- A post in the small steel frame inside a conveyor's end housing. Two posts make a frame; 800 are needed a year.
- Datum: top of the frame's foot, a flat steel bar 18 mm wide.
- The underside of the frame's top bar, a 20 mm square tube, is 227 mm above the datum.
- A load guide is clamped to the post by an M6 screw that passes horizontally through it, 12 mm above the datum, and is tightened from behind.
- Loads per post: 1,350 N at that screw when a crate presses on the guide's end in a stop, and 150 N at the top when somebody leans on the housing, both in the screw's direction.
- Dry, indoors.

The screw decides the section: it clamps right across the post, and a thin tube would cave in under it. A solid 20 mm square bar doesn't, and it matches the width of the top bar, so the weld runs along flush sides.

Leaning bends the post most. At the hole, 150 N acts 215 mm higher up and makes 32 N m. The 7 mm hole leaves 13 mm of the width, and the stress is 32,000 / 867 = 37 MPa, low for S235. The crate's 1,350 N acts only 12 mm above the foot and adds 16 N m there.

The bar is sawn to 227 mm, drilled once, welded at both ends and powder coated with its frame. The hole is 7 mm for an M6 screw, so the guide can still be lined up after welding.

CAD program (OpenSCAD, mm):

```openscad
// Frame upright.

$fn = 96;

DECK_Z = 348;
DECK_T = 10;
DECK_TOP = DECK_Z + DECK_T;
CHEEK_H = 80;
CHEEK_TOP = DECK_TOP + CHEEK_H;
FRAME_TUBE = 20;
FRAME_TOP = 695;
RAIL_SCREW_Z = 460;
FOOT_T = 10;
UPRIGHT_Z = CHEEK_TOP + FOOT_T;
UPRIGHT_L = FRAME_TOP - FRAME_TUBE - UPRIGHT_Z;
eps = 0.01;

module upright() {
    difference() {
        translate([-FRAME_TUBE / 2, -FRAME_TUBE / 2, 0])
            cube([FRAME_TUBE, FRAME_TUBE, UPRIGHT_L]);
        translate([0, 0, RAIL_SCREW_Z - UPRIGHT_Z])
            rotate([0, 90, 0])
                cylinder(d = 7, h = FRAME_TUBE + 2 * eps, center = true);
    }
}

upright();
```
